A spur differential adds the speeds of two motors in each joint of the docking arm. It has two suns of module 1 with 24 teeth, one above the other, and two pairs of planets. In a pair, one planet meshes with the lower sun, the other with the upper sun, and both with each other.

The planets run on fixed 5 mm pins, 21 mm from the suns' axis and 18 mm apart within a pair. Heights from the carrier's face: lower sun 0.8 to 5.3, upper sun 9.3 to 13.8, cover plate at 14.6. No planet may touch the other's sun.

With friction at its worst a mesh carries about 120 N. The planets turn on their pins only when the motors run unequally. Grease, vacuum. Two differentials a year take eight planets; one pattern for all would be welcome.

A centre distance of 18 mm at module 1 gives each planet of a pair 18 teeth, and with a 24-tooth sun the distance is 21 mm, as the pins ask.

One part serves both places if half of them are turned over. The toothed rim is 8 mm wide and starts 0.75 mm from one end. It covers its own sun's 4.5 mm, passes the middle, and ends 0.5 mm short of the other sun. Two planets of a pair then overlap by 3 mm and mesh there.

That short mesh is the weakest place. At 120 N its teeth see about 120 / (3 x 1 x 0.31) = 130 MPa in bending, which is modest for quenched and tempered 42CrMo4.

A 9 mm hub makes the part 14.5 mm long. It fills the space between carrier and cover with 0.1 mm of play, so the planet can't wander or tilt. The bore is reamed to 5.03 mm. The blank is turned and the teeth are hobbed.

CAD program (CadQuery, mm):

```python
"""Planet."""

from math import acos, cos, degrees, radians, sin, tan
import cadquery as cq

PLANET_Z = 18
BACKLASH = 0.1
PLANET_W = 8
PLANET_L = 14.5
PLANET_HUB = 0.75
PLANET_PIN = 5


def polar(r, angle):
    return r * cos(radians(angle)), r * sin(radians(angle))


def teeth(module, count, z):
    """Involute spur teeth of 20 degrees, one of them on +x."""
    pitch = module * count / 2
    base, root, tip = pitch * cos(radians(20)), pitch - 1.25 * module, pitch + module
    involute = lambda r: degrees(tan(acos(base / r)) - acos(base / r))
    half = lambda r: 90 / count - degrees(BACKLASH / 4 / pitch) + involute(pitch) - involute(max(r, base))
    start = max(root, base)
    middle = (start + tip) / 2
    profile = cq.Workplane("XY", origin=(0, 0, z)).moveTo(*polar(root, -half(root)))
    for a in (360 * k / count for k in range(count)):
        if root < base:
            profile = profile.lineTo(*polar(base, a - half(base)))
        profile = (
            profile
            .threePointArc(polar(middle, a - half(middle)), polar(tip, a - half(tip)))
            .threePointArc(polar(tip, a), polar(tip, a + half(tip)))
            .threePointArc(polar(middle, a + half(middle)), polar(start, a + half(start)))
        )
        if root < base:
            profile = profile.lineTo(*polar(root, a + half(root)))
        profile = profile.threePointArc(polar(root, a + 180 / count), polar(root, a + 360 / count - half(root)))
    return profile.close()


bore = PLANET_PIN / 2 + 0.015
planet = (
    cq.Workplane("XY")
    .circle(4.5)
    .extrude(PLANET_L)
    .union(teeth(1, PLANET_Z, PLANET_HUB).extrude(PLANET_W))
    .faces(">Z")
    .workplane(origin=(0, 0, 0))
    .hole(2 * bore)
)

result = planet
```
